- Closes the underside of a drone's motor housing and holds up the speed controller inside.
- Datum: the ends of four bosses, 7.3 mm across there, on a 41 mm radius at 45° to the arm. The cover seats on them.
- Housing opening: 101 mm round. Toward the arm a throat reaches 12.5 mm beyond the round; it stays open, for air and the motor leads.
- Motor plate: its underside is 19.5 mm above the datum. Motor screw heads hang 4 mm below it.
- Controller: 84 x 35 x 20 mm, long side along the arm, cooled by air.
- Four M3 screws pass up through the cover and bosses into the motor plate. They carry the 147 N peak thrust, so their heads press on the cover with 37 N each.
- Outdoors, in spray and rotor wash.
- Needed: 1,600 a year.

Controller and screw heads need 24 mm, but only 19.5 mm lies above the seat. The cover therefore dips into a trough 5 mm deep, which makes 24.5 mm. At 89 x 40 mm the trough's mouth leaves 2.5 mm round the controller.

Glass-filled nylon, injection-moulded, gives this shape in one piece at 1,600 a year. The disc is 100.4 mm across and 1.5 mm thick. The trough keeps the same wall, and its sides have 2° of draft to leave the mould.

Seven slots of 28 x 5 mm through the trough's floor let air reach the controller.

Thrust passes through the screw heads, so 8 mm pads thicken the disc to 2.7 mm there. The nylon is squeezed between head and boss, not bent.

CAD program (build123d, mm):

```python
"""Motor cover. z = 0 is the disc's underside, 1.5 mm below the boss ends; x runs along the arm."""

from math import cos, radians, sin
from build123d import *

CLEAR = {3: 3.4, 4: 4.5, 5: 5.5}
MOTOR_SCREW_R = 41
MOTOR_BOSS_D = 8
COVER_D, COVER_T, COVER_PAD, COVER_DRAFT = 100.4, 1.5, 1.2, 2
COVER_VENTS, COVER_VENT, COVER_VENT_PITCH = 7, (28, 5), 11
TROUGH, TROUGH_R, TROUGH_DEPTH = (89, 40), 3.5, 5  # takes an 84 x 35 x 20 speed controller under the motor's screw heads
UP = (0, 0, 1)
ON_FACE = (Align.CENTER, Align.CENTER, Align.MIN)


def turned(x, y, angle):
    """The point (x, y) turned about the origin."""
    a = radians(angle)
    return x * cos(a) - y * sin(a), x * sin(a) + y * cos(a)


def rod(at, way, d, length, mode=Mode.ADD):
    with Locations(Plane(origin=at, z_dir=way)):
        Cylinder(d / 2, length, align=ON_FACE, mode=mode)


MOTOR_SCREWS = [turned(MOTOR_SCREW_R, 0, a) for a in (45, 135, 225, 315)]


def trough(wall):
    """The hollow in the motor cover; with a wall, its outside."""
    with BuildPart() as p:
        with BuildSketch(Plane.XY.offset(COVER_T)):
            RectangleRounded(TROUGH[0] + 2 * wall, TROUGH[1] + 2 * wall, TROUGH_R + wall)
        extrude(amount=-TROUGH_DEPTH - wall, taper=COVER_DRAFT)
        fillet(p.faces().sort_by(Axis.Z)[0].edges(), 0.8 + wall)
    return p.part


outside, hollow = trough(COVER_T), trough(0)
with BuildPart() as p:
    rod((0, 0, 0), UP, COVER_D, COVER_T)
    add(outside)
    add(hollow, mode=Mode.SUBTRACT)
    with BuildSketch():
        with Locations(*MOTOR_SCREWS):
            Circle(MOTOR_BOSS_D / 2)
    extrude(amount=-COVER_PAD)
    with BuildSketch():
        with Locations(*MOTOR_SCREWS):
            Circle(CLEAR[3] / 2)
        with GridLocations(COVER_VENT_PITCH, 1, COVER_VENTS, 1):
            SlotOverall(*COVER_VENT, rotation=90)
    extrude(amount=2 * TROUGH_DEPTH, both=True, mode=Mode.SUBTRACT)

result = p.part
```
